An optical position sensor needs a lid that keeps dust and light off its glass disc and holds its circuit board down. The lid stands on a flat metal base. Measured from that face and the sensor's axis, the 84 mm round board has its outer side at 21.1 mm, resting on three posts with M3 threads, 36.5 mm out at 30°, 150° and 270°; the chips need 3 mm of headroom. Two plugs must reach the board from outside: one up to 15 × 5 mm centred 33 mm out at 90°, one up to 7 × 5 mm centred 33.5 mm out at 0°. Washers on the base begin 45.5 mm from the axis, and loose leads lie beyond 35 mm height. It runs at about 100 °C; 6,000 a year.

One moulding can be lid and board clamp together. Glass-filled PBT stands the heat, and in black it stops light.

The room across is tight: an 84 mm board inside, washers at 45.5 mm radius outside. A cup 89.8 mm across with 1.8 mm walls clears the washers by 0.6 mm. With 1° of draft it still clears the board by 0.7.

It is 26.4 mm high. Three 6.6 mm bosses hang 3.5 mm from the roof and meet the board at 21.1 mm just as the rim meets the base. The three M3 screws through them therefore hold both board and lid, and the chips get their headroom.

Two windows in the roof, 15.6 × 5.6 and 7.6 × 5.6 mm, let the plugs in. Holes and windows all lie in the direction of draw, so the core forms them and the mould needs no slides.

The part in FreeCAD (millimetres):

```python
"""Coder cover. It stands on the base; its bosses clamp the board, and two windows take the plugs."""

import math
import FreeCAD as App
import Part
from FreeCAD import Vector

DRAFT = 1
CODER_T = 4
BOARD_T = 1.6
BOARD_Z = -23.5
BOARD_POST_R = 36.5
BOARD_POST_ANGLE = 30
SOCKETS = {"feedback": (0, 33, 6), "thermostat": (33.5, 0, 2), "lamp": (25, -25, 2)}  # place on the board, pins
SOCKET_PITCH, SOCKET_WINDOW = 2, 5.6
COVER_D, COVER_WALL, COVER_ROOM, COVER_BOSS_D = 89.8, 1.8, 3.5, 6.6
THREAD = {3: (0.5, 2.5, 3.4), 4: (0.7, 3.3, 4.5), 5: (0.8, 4.2, 5.5), 6: (1, 5, 6.6)}


def rise(length, angle):
    return length * math.tan(math.radians(angle))


def drafted_disc(radius, height, rounding):
    """A disc on z = 0 that narrows upwards by the draft, with its top edge rounded."""
    disc = Part.makeCone(radius, radius - rise(height, DRAFT), height)
    top = [e for e in disc.Edges if e.CenterOfMass.z > height - 0.01]
    return disc.makeFillet(rounding, top)


def rounded_rectangle(centre, length, width, radius):
    """A wire parallel to XY, with rounded corners."""
    u, v = length / 2 - radius, width / 2 - radius
    arcs = []
    for i, (x, y) in enumerate([(u, v), (-u, v), (-u, -v), (u, -v)]):
        circle = Part.Circle(centre + Vector(x, y, 0), Vector(0, 0, 1), radius)
        arcs.append(Part.ArcOfCircle(circle, i * math.pi / 2, (i + 1) * math.pi / 2))
    edges = []
    for i, arc in enumerate(arcs):
        edges.append(Part.LineSegment(arcs[i - 1].EndPoint, arc.StartPoint).toShape())
        edges.append(arc.toShape())
    return Part.Wire(edges)


COVER_H = COVER_WALL + COVER_ROOM + BOARD_T - BOARD_Z - CODER_T

roof = COVER_H - COVER_WALL
cover = drafted_disc(COVER_D / 2, COVER_H, 0.8 + COVER_WALL)
cover = cover.cut(drafted_disc(COVER_D / 2 - COVER_WALL, roof, 0.8))

bosses, cuts = [], []
for i in range(3):
    angle = math.radians(BOARD_POST_ANGLE + i * 120)
    place = Vector(BOARD_POST_R * math.cos(angle), BOARD_POST_R * math.sin(angle), roof - COVER_ROOM)
    bosses.append(Part.makeCone(COVER_BOSS_D / 2 - 0.1, COVER_BOSS_D / 2, COVER_ROOM, place))
    cuts.append(Part.makeCone(THREAD[3][2] / 2 + 0.1, THREAD[3][2] / 2, COVER_WALL + COVER_ROOM, place))

for x, y, pins in (SOCKETS["feedback"], SOCKETS["thermostat"]):
    length = SOCKET_PITCH * (pins - 1) + SOCKET_WINDOW
    inset = rise(COVER_WALL, DRAFT)
    bottom = rounded_rectangle(Vector(x, y, roof), length, SOCKET_WINDOW, 0.5)
    top = rounded_rectangle(Vector(x, y, COVER_H), length - 2 * inset, SOCKET_WINDOW - 2 * inset, 0.5 - inset)
    cuts.append(Part.makeLoft([bottom, top], True, True))

result = cover.multiFuse(bosses).removeSplitter().cut(cuts)
Part.show(result)
```
